A wheeled vending kiosk of up to 350 kg needs a seat for each of its four castors under the frame, 1,200 seats a year. Measured from the castor's swivel axis, the castor has a 90 x 90 mm top plate, 3 thick, with four M8 bolts on a 70 x 70 pattern, put in from below. Above the seat runs a 50 mm square steel tube, centred on the same axis. The space over the bolts can hardly be reached once the frame is built. On an uneven floor two castors may carry everything, about 1.75 kN each, on a wheel or levelling foot up to 34 mm off the swivel axis.

The bolts lie 35 from the axis and the tube's flanks 25, so the bolts pass beside the tube and need threads of their own. A nut up there could hardly be held later, so the pad itself is tapped M8, right through.

That sets the thickness: 8 mm gives one bolt diameter of thread. Strength asks for less. The load acts up to 34 from the axis, so 9 outside the tube's flank: 1,750 x 9 = 15,750 N mm, or 15 MPa over a section 100 x 8.

The pad is 100 x 100, 5 beyond the castor's plate on every side, with R5 corners. S235 welds readily to the tube. A laser cuts the outline; the holes are then drilled and tapped.

The model, in OpenSCAD:

```openscad
// Castor pad.

$fn = 96;

castor_holes = [70, 70];
pad = [100, 100, 8];
corner_r = 5;
hole_d = 8;
eps = 0.01;

function grid(w, h, x = 0, y = 0) =
    [for (s = [-1, 1], k = [-1, 1]) [x + s * w / 2, y + k * h / 2]];

module rounded(w, h, r) {
    offset(r) square([w - 2 * r, h - 2 * r], center = true);
}

// Holes of that depth, up from z = 0.
module holes(d, points, depth) {
    for (p = points)
        translate([p[0], p[1], -eps])
            cylinder(d = d, h = depth + 2 * eps);
}

difference() {
    linear_extrude(pad[2]) rounded(pad[0], pad[1], corner_r);
    holes(hole_d, grid(castor_holes[0], castor_holes[1]), pad[2]);
}
```
